Design the middle gear of a two-stage hand-crank drive. It turns 4.75 times for each turn of the crank gear, and turns the motor's pinion 65/11 times for each turn of its own. Both mates are acetal, with 20° teeth and axes 19 mm from this gear's axle.

Datum: the front axle support.

- Crank gear: 38 teeth, module 0.8, shift 0.15, tips 32.8 mm across, from 5.75 to 10.75 mm.
- Motor pinion: 11 teeth, module 0.5, shift 0.5, tips 6.9 mm across, reaching back to 3.95 mm.
- Axle: fixed, hardened, 2 mm across. The rear support is at 12.7 mm. A 0.3 mm steel washer lies at each end.
- Case: 35 mm between side walls.

With the generator shorted, the crank gear pushes with 60 N, in either direction. The axle and teeth are greased. 50,000 a year.

The ratios give an 8-tooth pinion and a 65-tooth wheel. I mould them as one piece, so no joint has to carry torque between them.

The pinion's roots see an estimated 37 MPa in a short. That is too much for unfilled nylon, so the material is PA6 with 30% glass. A shift of 0.7 avoids undercutting and thickens the teeth. Between roots and bore remain 1.35 mm.

The wheel is 2 mm thick and 33.4 mm across, inside the 35 mm. Its shift of −0.5 balances the mate's. The pinion is 7.2 mm long and spans the crank gear.

The 2.1 mm bore is straight for 8 mm, centred under the crank gear where the load is, then widens toward the wheel's end for draft. Length is 11.6 mm, leaving 0.5 mm of end play with the washers. At the wheel's end a raised ring only 3.2 mm across takes the thrust, to keep friction at a small radius.

The model, in FreeCAD:

```python
"""Stepped gear.

z = 0 is the thrust face at the wheel's end, and z runs toward the rear axle support.
With the end play shared equally, z = 0 lies 0.55 mm behind the front support, the brief's datum.
"""

from math import acos, cos, pi, radians, sin, tan

import FreeCAD as App
import Part
from FreeCAD import Vector


class Teeth:
    def __init__(self, module, count, shift, tip_r):
        self.module, self.count, self.shift, self.tip_r = module, count, shift, tip_r


DRAFT, FULL_DRAFT = 0.6, 1
GEAR_RUN = 0.1
CRANK_WHEEL, STEP_PINION = Teeth(0.8, 38, 0.15, 16.4), Teeth(0.8, 8, 0.7, 4.35)
STEP_WHEEL, MOTOR_PINION = Teeth(0.5, 65, -0.5, 16.7), Teeth(0.5, 11, 0.5, 3.45)
PRESSURE_ANGLE, BACKLASH = 20, 0.1
AXLE_Z = -STEP_WHEEL.module * (STEP_WHEEL.count + MOTOR_PINION.count) / 2
STEP_L = 11.6
WHEEL_T = 2
STEP_PINION_L = 7.2
STEP_HUB_D, STEP_HUB_L, STEP_TAIL_D, STEP_TAIL_TAPER = 5, 1, 4.2, 5
STEP_BEAD_D, STEP_BEAD_H = 3.2, 0.15  # a narrow thrust face rubs less on its washer
STEP_LAND = 8  # the straight length of the bore, centred under the crank gear
AXLE_D = 2


def drafted(d, z0, z1, grow=False, angle=DRAFT):
    """A round boss or core, d across at z0, that narrows (or grows) by the draft toward z1."""
    high = abs(z1 - z0)
    end_r = d / 2 + high * tan(radians(angle if grow else -angle))
    return Part.makeCone(d / 2, end_r, high, Vector(0, 0, z0), Vector(0, 0, z1 - z0))


def gear_outline(gear, mate, z):
    """Involute teeth, one of them on +x, with roots that clear the mate's tips."""
    module, teeth, shift, tip_r = gear.module, gear.count, gear.shift, gear.tip_r
    angle, pitch_r = radians(PRESSURE_ANGLE), module * teeth / 2
    base_r = pitch_r * cos(angle)
    root_r = -AXLE_Z - mate.tip_r - module / 4
    thick = module * (pi / 2 + 2 * shift * tan(angle)) - BACKLASH / 2
    fillet_r = root_r + module / 4  # the root is rounded below the mate's tips
    start_r = max(base_r, fillet_r)
    middle_r = (start_r + tip_r) / 2

    def polar(r, tooth, turn=0):
        a = tooth * 2 * pi / teeth + turn
        return Vector(r * cos(a), r * sin(a), z)

    def flank(r, side, tooth):
        roll = acos(min(base_r / r, 1))
        half = thick / (2 * pitch_r) + tan(angle) - angle - tan(roll) + roll
        return polar(r, tooth, side * half)

    outline = []
    for k in range(teeth):
        if start_r > fillet_r:
            outline.append(Part.LineSegment(flank(fillet_r, -1, k), flank(start_r, -1, k)))
        outline += [
            Part.Arc(flank(start_r, -1, k), flank(middle_r, -1, k), flank(tip_r, -1, k)),
            Part.Arc(flank(tip_r, -1, k), polar(tip_r, k), flank(tip_r, 1, k)),
            Part.Arc(flank(tip_r, 1, k), flank(middle_r, 1, k), flank(start_r, 1, k)),
        ]
        if start_r > fillet_r:
            outline.append(Part.LineSegment(flank(start_r, 1, k), flank(fillet_r, 1, k)))
        outline.append(
            Part.Arc(flank(fillet_r, 1, k), polar(root_r, k + 0.5), flank(fillet_r, -1, k + 1))
        )
    return Part.Face(Part.Wire([curve.toShape() for curve in outline]))


pinion_end = STEP_HUB_L + WHEEL_T + STEP_PINION_L
wheel = gear_outline(STEP_WHEEL, MOTOR_PINION, STEP_HUB_L).extrude(Vector(0, 0, WHEEL_T))
pinion = (
    gear_outline(STEP_PINION, CRANK_WHEEL, STEP_HUB_L + WHEEL_T)
    .extrude(Vector(0, 0, STEP_PINION_L))
    .rotated(Vector(0, 0, 0), Vector(0, 0, 1), 180 / STEP_PINION.count)
)
bore_r = (AXLE_D + GEAR_RUN) / 2
gear = (
    Part.makeCylinder(STEP_BEAD_D / 2, STEP_BEAD_H)
    .fuse(drafted(STEP_HUB_D, STEP_HUB_L, STEP_BEAD_H, angle=FULL_DRAFT))
    .fuse(wheel)
    .fuse(pinion)
    .fuse(drafted(STEP_TAIL_D, pinion_end, STEP_L, angle=STEP_TAIL_TAPER))
    .cut(Part.makeCylinder(bore_r, STEP_LAND, Vector(0, 0, STEP_L - STEP_LAND)))
    .cut(drafted(AXLE_D + GEAR_RUN, STEP_L - STEP_LAND, 0, grow=True))
)

result = gear
Part.show(result)
```
